A cleaning robot is emptied through a small ball tap at its rear, and this part holds the tap. It hangs from the underside of a steel plate, which has two M4 threads 20 mm apart, 14 mm inboard of the tap's seating face. The tap's axis is level and lies 76 mm below the plate, midway between the threads. The tap outside and a hose elbow inside are screwed together by a G1/4 thread, 13.2 mm across, and clamp the part between them. An opening in the outer cover, 38 mm wide and from 45 to 91 mm below the plate, lies 2 mm outside the seating face. The part must screen it, since electronics stand behind. Hands pull on the tap with 30 N, and disinfectant drips on it. One per robot, 1,000 a year.

Drips of disinfectant rule out plated steel, whose zinc they would eat away, so this is 304 sheet, passivated. It is laser-cut flat and bent once.

The pull makes 30 × 76 = 2,280 N mm at the foot. The weakest section is the foot across its two screw holes, 27 mm wide and 2 mm thick: 18 mm³, so 127 MPa, against a yield of about 210.

The leg is 36 mm wide at the top and widens to a head of 50 × 60 mm. That laps the cover's opening by 6 mm at each side and 7 mm above and below, so the bracket is also the splash screen and no further plate is needed. A 13.5 mm hole takes the thread with little play. The foot points inwards, above the elbow, and is 22 mm long.

CAD program (CadQuery, mm):

```python
"""Tap bracket, drawn upside down: z runs down from the plate's underside, and y inwards from the tap's seating face. Its head screens the opening in the outer cover."""

import math
import cadquery as cq

BELT_Z = 328
TAP_WINDOW = (38, 46, 8)
TOP_T = 4
TOP_Z = BELT_Z - TOP_T
SHEET, BEND_R = 2, 2
BASIN_Z = 338
SPIGOT_L = 36
DRAIN_BEND_R, DRAIN_TILT, DRAIN_RUN, ELBOW_L = 35, 40, 36, 20
TAP_BRACKET_W, TAP_BRACKET_HEAD, TAP_SCREW_PITCH, TAP_SCREW_Y = 36, (50, 60), 20, 14
CLEAR = {2: 2.4, 2.2: 2.6, 2.9: 3.4, 3: 3.4, 3.5: 4, 4: 4.5, 4.2: 4.8, 5: 5.5, 6: 6.6}  # clearance holes by screw
SIDES = (-1, 1)


def both_halves(right):
    """The corners of an outline that is the same on both sides of u = 0."""
    return right + [(-u, v) for u, v in reversed(right)]


DRAIN_BEND_Z = BASIN_Z - SPIGOT_L - 4
TAP_Z = DRAIN_BEND_Z - DRAIN_BEND_R * math.sin(math.radians(DRAIN_TILT)) - DRAIN_RUN * math.cos(math.radians(DRAIN_TILT))
TAP_BRACKET_HOLES = [(side * TAP_SCREW_PITCH / 2, TAP_SCREW_Y) for side in SIDES]


def angle(foot, leg, width):
    """A bent angle: the foot lies on z = 0 and runs to +y, the leg stands from y = 0 to one thickness."""
    return (
        cq.Workplane("YZ")
        .polyline([(foot, 0), (foot, SHEET), (SHEET, SHEET), (SHEET, leg), (0, leg), (0, 0)])
        .close()
        .extrude(width / 2, both=True)
        .edges(cq.selectors.NearestToPointSelector((0, SHEET, SHEET)))
        .fillet(BEND_R)
        .edges("|X and <Y and <Z")
        .fillet(BEND_R + SHEET)
    )


TAP_DROP = TOP_Z - TAP_Z
TAP_NECK = TAP_DROP - TAP_WINDOW[2] - TAP_BRACKET_HEAD[1] / 2 - 10
TAP_HEAD = [(TAP_BRACKET_W / 2, TAP_NECK), (TAP_BRACKET_HEAD[0] / 2, TAP_NECK + 10), (TAP_BRACKET_HEAD[0] / 2, TAP_NECK + 10 + TAP_BRACKET_HEAD[1])]
TAP_HOLE = 13.5  # for G1/4

head = (
    cq.Workplane("XZ")
    .polyline(both_halves(TAP_HEAD))
    .close()
    .extrude(-SHEET)
    .edges("|Y")
    .edges("<X or >X")
    .fillet(3)
)

bracket = (
    angle(ELBOW_L + SHEET, TAP_NECK, TAP_BRACKET_W)
    .union(head)
    .copyWorkplane(cq.Workplane("XZ", origin=(0, 0, TAP_DROP)))
    .circle(TAP_HOLE / 2)
    .cutBlind(-SHEET)
    .copyWorkplane(cq.Workplane("XY"))
    .pushPoints(TAP_BRACKET_HOLES)
    .circle(CLEAR[4] / 2)
    .cutBlind(SHEET)
)

result = bracket
```
